The last gear of a car's drive brings 3,795 Nm to the differential, to whose case it is bolted, and also closes that case and carries one of its bearings. From the joint face, positive toward the bearing: the case's flange is 167.94 mm across with sixteen M12 threads on a 142 mm circle; a side gear stands behind a thrust washer of 42.4 x 68 x 1 mm, with a 42 mm hub that reaches 12 mm; a taper bearing of 50 mm bore starts at 25.25 and is 20 wide; a 32 mm halfshaft passes through the middle. The driving pinion has 24 teeth of module 2.5, left-handed at 20 degrees, from -17 to 30 mm at a centre distance of 142.33 mm. The wheel turns at up to 1,992 rpm, and the yearly need is 300,000.

A pitch radius of 110.4 mm is left for the wheel, which gives 83 teeth. They are 41 mm wide and stay within the pinion's length. The tooth load is 34.4 kN with 12.5 kN of thrust, so the web is 14 mm thick and the rim at least 11 mm under the roots.

The joint holds by friction. Each screw's share is 3,795 / 0.071 / 16 = 3.3 kN, which needs 22 kN of clamping at a friction of 0.15. A recess 4 mm deep centres the case's flange, so the 13 mm screw holes can have play.

Hub and wheel are one piece. Its outside is the bearing's seat, and its bore guides the side gear and passes the halfshaft through 33 mm. A shallow recess takes the thrust washer. The wheel is forged in 16MnCr5, turned, drilled, hobbed and case-hardened, and the seats and flanks are ground. At 1,992 rpm the teeth run at 23 m/s, where flanks left as hobbed would whine with the distortion from hardening, so the hob leaves stock for grinding.

CAD program (CadQuery, mm):

```python
"""Final wheel. Z runs along its axis toward the bearing; the joint face is at z = 8."""

import math
import cadquery as cq

FIT = 0.008  # on the radius of a journal: m5


def polar(r, angle):
    return r * math.cos(math.radians(angle)), r * math.sin(math.radians(angle))


def pitch_radius(module, teeth, helix):
    return module * teeth / 2 / math.cos(math.radians(helix))


WHEEL_2 = (2.5, 83, 20, -8, 33)
BACKLASH = 0.12
DIFF_BEARING_Z = (-90, 33.25)
DIFF_Z = -24
GEAR_BACK = 32
CASE_FLANGE_R = 84
WEB_Z = (8, 22)
THRUST_T = 1
SEAT_BACK = GEAR_BACK + THRUST_T
WHEEL_BOLTS = [polar(71, 22.5 * (k + 0.5)) for k in range(16)]


def involute(module, teeth, helix=0, z=0, backlash=BACKLASH, top=1, bottom=1.25, angle=20):
    """The outline of involute teeth, the first on X."""
    r = pitch_radius(module, teeth, helix)
    base = r * math.cos(math.atan(math.tan(math.radians(angle)) / math.cos(math.radians(helix))))
    tip, root = r + top * module, r - bottom * module

    def roll(x):
        a = math.acos(min(base / x, 1))
        return math.degrees(math.tan(a) - a)

    flank = [
        (x, 90 / teeth - math.degrees(backlash / 2 / r) + roll(r) - roll(x))
        for x in (root + (tip - root) * k / 5 for k in range(6))
    ]
    outline = cq.Workplane("XY", origin=(0, 0, z))
    for k in range(teeth):
        a = 360 * k / teeth
        rising = [polar(x, a - w) for x, w in flank]
        falling = [polar(x, a + w) for x, w in reversed(flank)]
        outline = (
            outline.spline(rising)
            .threePointArc(polar(tip, a), falling[0])
            .spline(falling)
            .threePointArc(polar(root, a + 180 / teeth), polar(root, a + 360 / teeth - flank[0][1]))
        )
    return outline.close()


def twist(gear, z):
    """How far the teeth have wound on at z, in degrees."""
    return math.degrees((z - gear[3]) * math.tan(math.radians(gear[2])) / pitch_radius(*gear[:3]))


def toothed(gear, backlash=BACKLASH):
    module, teeth, helix, z0, z1 = gear
    return involute(module, teeth, helix, z0, backlash).twistExtrude(z1 - z0, twist(gear, z1))


FINAL_RECESS = [
    (96, WHEEL_2[3]),
    (94, 4),
    (CASE_FLANGE_R, 4),
    (CASE_FLANGE_R, WEB_Z[0]),
    (35, WEB_Z[0]),
    (35, DIFF_Z + SEAT_BACK),
    (21.03, DIFF_Z + SEAT_BACK),
    (21.03, 21),
    (16.5, 21),
]
FINAL_WEB = [(96, WHEEL_2[4]), (93.5, WEB_Z[1]), (34, WEB_Z[1]), (32, DIFF_BEARING_Z[1])]  # as forged and coined
FINAL_HUB = [(25 + FIT, DIFF_BEARING_Z[1]), (25 + FIT, 55), (24, 56)]
FINAL_WHEEL_PROFILE = [
    *FINAL_RECESS[::-1],
    (100, WHEEL_2[3]),
    (100, WHEEL_2[4]),
    *FINAL_WEB,
    *FINAL_HUB,
    (16.5, 56),
]


def rim(gear, profile):
    """The teeth that stand round a wheel's blank."""
    blank = (
        cq.Workplane("XY", origin=(0, 0, gear[3] - 1))
        .circle(max(profile)[0] - 1)
        .extrude(gear[4] - gear[3] + 2)
    )
    return toothed(gear).cut(blank)


wheel = (
    cq.Workplane("XZ")
    .polyline(FINAL_WHEEL_PROFILE)
    .close()
    .revolve(360, (0, 0), (0, 1))
    .edges("%CIRCLE")
    .filter(lambda e: abs(e.Center().z - WEB_Z[1]) < 0.01)
    .fillet(4)
)
bolt_holes = (
    cq.Workplane("XY", origin=(0, 0, WEB_Z[0]))
    .pushPoints(WHEEL_BOLTS)
    .circle(13 / 2)
    .extrude(WEB_Z[1] - WEB_Z[0])
)

result = wheel.cut(bolt_holes).union(rim(WHEEL_2, FINAL_WHEEL_PROFILE))
```
